Design the driven pulley of a rotary axis: a 17-tooth pulley drives it 6 to 1 through a 3GT belt 15 mm wide, with up to 10.8 N m at this end, in dry dust, 1,500 a year. Measured back from the rear face of the spindle's rear bearing, the belt's middle lies at 19.5 mm; the shaft is 30 mm with a 5 x 5 x 20 mm key centred at 12 mm, its top 17 mm from the axis; the shaft's thread starts at 27 mm, and a nut with a 38 mm face clamps the pulley against the bearing's inner ring, 37.5 mm across, with 6.7 kN. Outside that ring everything stands still, including a plate from 0 to 8 mm with a 50 mm bore, and the pulley carries two steel side rings for the belt, 1 mm thick with an 88 mm bore, which must never come loose.

Six times 17 gives 102 teeth, a pitch diameter of 97.4 mm and 96.6 mm over the tips. I turn the pulley from 6061-T6 bar, with rim and bore in one chucking so that they run true, then broach the keyway and hob the teeth. The toothed face is 17 mm wide and gives the belt 1 mm on each side.

A 46 mm hub reaches forward through the plate with 2 mm of clearance. Only its nose, 37 mm across and 1 mm long, touches the bearing, so the hub stays off the seal and the outer ring. Less the keyway and the bearing ring's chamfer, the nose's 264 mm² carry 6.7 kN at 25 MPa. The hub is 29 mm long in all and ends 2 mm past the start of the thread, so the nut always bears on the pulley.

Each side ring sits on an 87.8 mm shoulder. A lip 0.8 mm thick is rolled out over it to 90 mm and holds it all round without screws. The front has a dish 3 mm deep.

The part in FreeCAD (millimetres):

```python
"""Large pulley; z = 0 at the belt's middle, and z points forward, to the bearing's rear face at 19.5."""

import FreeCAD as App
import Part
from FreeCAD import Vector
from math import asin, cos, degrees, pi, radians, sin

EDGE = 0.5  # chamfer on ends and mouths
BLOCK_L = 80
BEARING_ID = 30
PARALLEL_KEY_B = 5
HUB_KEYWAY = BEARING_ID / 2 + 2.3
BELT_PITCH = 3
BELT_Y = 99.5
BELT_LAND = 0.38
LARGE_TEETH = 102
LARGE_R = LARGE_TEETH * BELT_PITCH / (2 * pi)
GROOVE_R, GROOVE_DEPTH, GROOVE_FLARE, GROOVE_TIP_R = 0.87, 1.17, 10, 0.25  # 3GT groove
PULLEY_FACE = 17
RIM_T = 1
RIM_SEAT, LIP_D, LIP_T = 87.8, 90, 0.8  # the lip as it is rolled over
PULLEY_SIDE = PULLEY_FACE / 2 + RIM_T
DISH_D, DISH_DEPTH = 84, 3
PULLEY_HUB_D, NOSE_D, NOSE_L, NOSE_Z = 46, 37, 1, BELT_Y - BLOCK_L  # the hub's nose bears on the rear inner ring


def polar(r, angle):
    return Vector(r * cos(radians(angle)), r * sin(radians(angle)), 0)


def turned(*outline):
    """A solid of revolution about z, from (radius, z) corners."""
    points = [Vector(r, 0, z) for r, z in outline]
    face = Part.Face(Part.makePolygon(points + points[:1]))
    return face.revolve(Vector(0, 0, 0), Vector(0, 0, 1), 360)


def pulley_grooves(teeth, pitch_r):
    """One pitch, with a round root, flaring flanks and rounded tips, repeated all round."""
    tips = pitch_r - BELT_LAND
    root = tips - GROOVE_DEPTH + GROOVE_R
    apex = root - GROOVE_R / sin(radians(GROOVE_FLARE))

    # the tip round touches both the flank and the land
    across = GROOVE_TIP_R - apex * sin(radians(GROOVE_FLARE))
    tip_angle = GROOVE_FLARE + degrees(asin(across / (tips - GROOVE_TIP_R)))
    tip = polar(tips - GROOVE_TIP_R, tip_angle)

    upper = [
        Vector(root, 0, 0) + polar(GROOVE_R, 90 + GROOVE_FLARE),
        tip + polar(GROOVE_TIP_R, GROOVE_FLARE - 90),
        tip + polar(GROOVE_TIP_R, (tip_angle + GROOVE_FLARE - 90) / 2),
        polar(tips, tip_angle),
    ]
    lower = [Vector(p.x, -p.y, 0) for p in upper]
    pitch = [
        Part.Arc(lower[3], lower[2], lower[1]).toShape(),
        Part.LineSegment(lower[1], lower[0]).toShape(),
        Part.Arc(lower[0], Vector(tips - GROOVE_DEPTH, 0, 0), upper[0]).toShape(),
        Part.LineSegment(upper[0], upper[1]).toShape(),
        Part.Arc(upper[1], upper[2], upper[3]).toShape(),
        Part.Arc(upper[3], polar(tips, 180 / teeth), polar(tips, 360 / teeth - tip_angle)).toShape(),
    ]
    return Part.Face(Part.Wire([
        edge.rotated(Vector(0, 0, 0), Vector(0, 0, 1), 180 + 360 * k / teeth)
        for k in range(teeth) for edge in pitch]))


lip_d = LIP_D
lip_t = LIP_T

bore, hub, seat, floor = BEARING_ID / 2, PULLEY_HUB_D / 2, RIM_SEAT / 2, PULLEY_SIDE - DISH_DEPTH
lip = [(DISH_D / 2, PULLEY_SIDE), (DISH_D / 2, PULLEY_SIDE + lip_t), (lip_d / 2, PULLEY_SIDE + lip_t), (lip_d / 2, PULLEY_SIDE), (seat, PULLEY_SIDE)]

rim = pulley_grooves(LARGE_TEETH, LARGE_R).extrude(Vector(0, 0, PULLEY_FACE))
rim.translate(Vector(0, 0, -PULLEY_FACE / 2))
rim = rim.cut(Part.makeCylinder(seat, 2 * PULLEY_FACE, Vector(0, 0, -PULLEY_FACE)))

body = turned(
    (bore, NOSE_Z - EDGE), (bore + EDGE, NOSE_Z), (NOSE_D / 2, NOSE_Z), (NOSE_D / 2, NOSE_Z - NOSE_L), (hub, NOSE_Z - NOSE_L), (hub, floor),
    (DISH_D / 2 - DISH_DEPTH, floor), *lip, *[(r, -z) for r, z in reversed(lip)], (bore + EDGE, -PULLEY_SIDE), (bore, EDGE - PULLEY_SIDE))
pulley = rim.fuse(body).removeSplitter()

keyway = Part.makeBox(HUB_KEYWAY, PARALLEL_KEY_B, 2 * NOSE_Z, Vector(0, -PARALLEL_KEY_B / 2, -NOSE_Z))
pulley = pulley.cut(keyway)

result = pulley
Part.show(result)
```
